Two cameras look back from the head of a delivery robot through a dark band in its red rear cover.

All sizes are from the robot's centre and the floor.

- The band fills an opening 32 mm high: 144 mm wide at its foot, 930 mm up, and 180 mm wide at its top, 962 mm up. The cover is 3 mm thick there.
- It continues the cover's surface. On the centreline that lies 198 mm behind the centre at the foot and 187 mm at the top, while its radius in plan grows from about 300 to 385 mm.
- The lenses are 16 mm across, 50 mm each side of the middle and 946 mm up, their tips 182 mm behind the centre. Each needs a free view of 35 degrees to every side.
- It carries no load, and nothing may show that holds it. Yearly need: 60.

The surface decides the process. It is round in plan, and also bulges by 0.4 mm over its height. A rolled sheet stays straight that way and would miss it by as much, and pressing a sheet to both curves takes a forming tool. I print the band in black resin, which needs no forming tool and no paint to be dark.

It is 3 mm thick like the cover, so its edges meet the cover's edges over their full depth. They are bonded there with 0.1 mm of gap.

The resin is opaque, so each camera has a hole, 18 mm across and level with the lens's axis. The lens tip stays about 4 mm behind the band. The farthest rim of the hole, its lower outside edge, lies about 10 mm ahead of the tip. From the tip, the view there is atan(9 / 10) = 42 degrees. But a lens sees from its entrance pupil, which lies behind its front glass. The hole gives the 35 degrees asked only if the pupil lies no more than 9 / tan(35°) - 10 = 2.9 mm behind the tip. The lens's data must show that before the band is printed; for each millimetre more, the hole must be 2 mm wider. A larger hole would show more of the camera and leave less of a band that is only 32 mm high.

The part in FreeCAD (millimetres):

```python
"""Rear window."""

import math
import FreeCAD as App
import Part
from FreeCAD import Vector

RADIUS, HALF, CORNER = 223, 204, 100
WALL = 3
DECK_TOP = 213
BODY_Z = 233
DOOR_APEX, DOOR_RUN = 172, 780
BACK_LEAN, BACK_TUCK, TUCK_Z, TUCK_RUN = 0.02, 36, 840, 160
REAR_WINDOW = (930, 962, 72, 90)
CAMERA_X = 50
REAR_CAMERA_Z = 946


def quarter(half, apex, radius, corner):
    """A quarter of the plan: the end of the flank, the middle and the end of the corner arc, and the apex."""
    cx = half - corner
    rise = math.sqrt((radius - corner) ** 2 - cx ** 2)
    cy, turn = apex - radius + rise, math.atan2(rise, cx)
    return [(half, cy), *[(cx + corner * math.cos(a), cy + corner * math.sin(a)) for a in (turn / 2, turn)], (0, apex)]


def plan(inset, front, rear):
    """The plan of the body; each end is (apex, radius, corner radius)."""
    ends = [[Vector(way * x, way * y, 0) for x, y in quarter(HALF - inset, *(v - inset for v in end))] for way, end in ((1, rear), (-1, front))]
    edges = []
    for (a, b, c, d), other in zip(ends, ends[::-1]):
        e, f, g = [Vector(-p.x, p.y, 0) for p in (c, b, a)]
        curves = [Part.Arc(a, b, c), Part.Arc(c, d, e), Part.Arc(e, f, g), Part.LineSegment(g, other[0])]
        edges += [curve.toShape() for curve in curves]
    return Part.Wire(edges)


def ends_at(z):
    """The front flattens upward between two fixed corners; the back leans a little, and tucks in behind the head."""
    h, tuck = z - BODY_Z, (max(z - TUCK_Z, 0) / TUCK_RUN) ** 2
    apex = DOOR_APEX + (RADIUS - DOOR_APEX) * (1 - h / DOOR_RUN) ** 2
    crown = apex - CORNER - quarter(HALF, RADIUS, RADIUS, CORNER)[0][1]
    front = (apex, CORNER + ((HALF - CORNER) ** 2 + crown ** 2) / (2 * crown), CORNER)
    return front, (RADIUS - BACK_LEAN * h - BACK_TUCK * tuck, (RADIUS + 0.02 * h) / (1 - 0.66 * tuck), CORNER + 0.03 * h)


def hull(inset=0.0):
    sections = [plan(inset, *ends_at(z)).translated(Vector(0, 0, z)) for z in range(DECK_TOP, 1020, 30)]
    return Part.makeLoft(sections, True, False, False, 8)


def rear_window_prism():
    low, high, narrow, wide = REAR_WINDOW
    points = [(-narrow, low), (narrow, low), (wide, high), (-wide, high), (-narrow, low)]
    outline = Part.makePolygon([Vector(x, 100, z) for x, z in points])
    return Part.Face(outline).extrude(Vector(0, 160, 0))


pane = hull().common(rear_window_prism()).cut(hull(WALL))
for x in (-CAMERA_X, CAMERA_X):
    pane = pane.cut(Part.makeCylinder(18 / 2, 160, Vector(x, 100, REAR_CAMERA_Z), Vector(0, 1, 0)))

result = pane
Part.show(result)
```
